This part carries a servo motor's magnets on its shaft and closes their magnetic circuit, at up to 3000 r/min and 71.6 N m. The shaft's seat is 45.04 mm in diameter and 91.5 long, and starts at a 50 mm collar. Measured from that shoulder, two rows of eight arc magnets, with a 1.5 mm spacing ring between them, occupy −2 to 94.5 mm. The magnets are 6 mm thick with an inner radius of 48.5 mm and are glued on, and the first row needs a positive stop in front. The finished rotor is balanced by adding putty, which must not fly off. Make 3,000 a year.

The magnets' field stands almost still in the core, so solid steel will do and laminations are not needed. S235 is turned from bar, then its bore and magnet seat are ground in one holding so that they run true to each other.

The outside is 97 mm, to suit the magnets with a film of glue. A 101 mm rim, 1 mm thick, stops the first row. The rim stands only 2 mm above the seat, well below the magnets' 6 mm.

The bore is 45.00 mm, so the core is shrunk on 0.04 mm tight. That gives about 73 MPa of pressure and a grip of roughly 2,500 N m at a friction of 0.12, so no key is needed.

Each end has a recess 84 mm across and 3 mm deep. Putty goes under its outer wall, where rotation presses it on. The front recess also takes the shaft's collar.

CAD program (FreeCAD, mm):

```python
"""Rotor core. z runs rearward from its front face; the shaft's shoulder is at z = 3."""

import FreeCAD as App
import Part
from FreeCAD import Vector

LEAD_IN = 0.5
MAGNET_L = 47.5
CORE_D = 97
CORE_BORE = 45
CORE_RIM_D = 101
CORE_RIM_T = 1
BALANCE_D = 84
BALANCE_DEEP = 3
CAGE_T = 1.5
MAGNETS_L = 2 * MAGNET_L + CAGE_T
CORE_L = CORE_RIM_T + MAGNETS_L


def half_section(points):
    """The (radius, z) section of a round piece."""
    corners = [Vector(r, 0, z) for r, z in points]
    return Part.Face(Part.makePolygon(corners + corners[:1]))


CORE_OUTSIDE = [(CORE_D / 2 - LEAD_IN, CORE_L), (CORE_D / 2, CORE_L - LEAD_IN), (CORE_D / 2, CORE_RIM_T), (CORE_RIM_D / 2, CORE_RIM_T), (CORE_RIM_D / 2, 0)]


def core_end(z, way):
    """The (radius, z) line of a balancing recess and the bore's lead-in."""
    floor = z + way * BALANCE_DEEP
    return [(BALANCE_D / 2, z), (BALANCE_D / 2, floor), (CORE_BORE / 2 + 2 * LEAD_IN, floor), (CORE_BORE / 2, floor + way * 2 * LEAD_IN)]


section = half_section([*CORE_OUTSIDE, *core_end(0, 1), *core_end(CORE_L, -1)[::-1]])
core = section.revolve(Vector(0, 0, 0), Vector(0, 0, 1), 360)

result = core
Part.show(result)
```
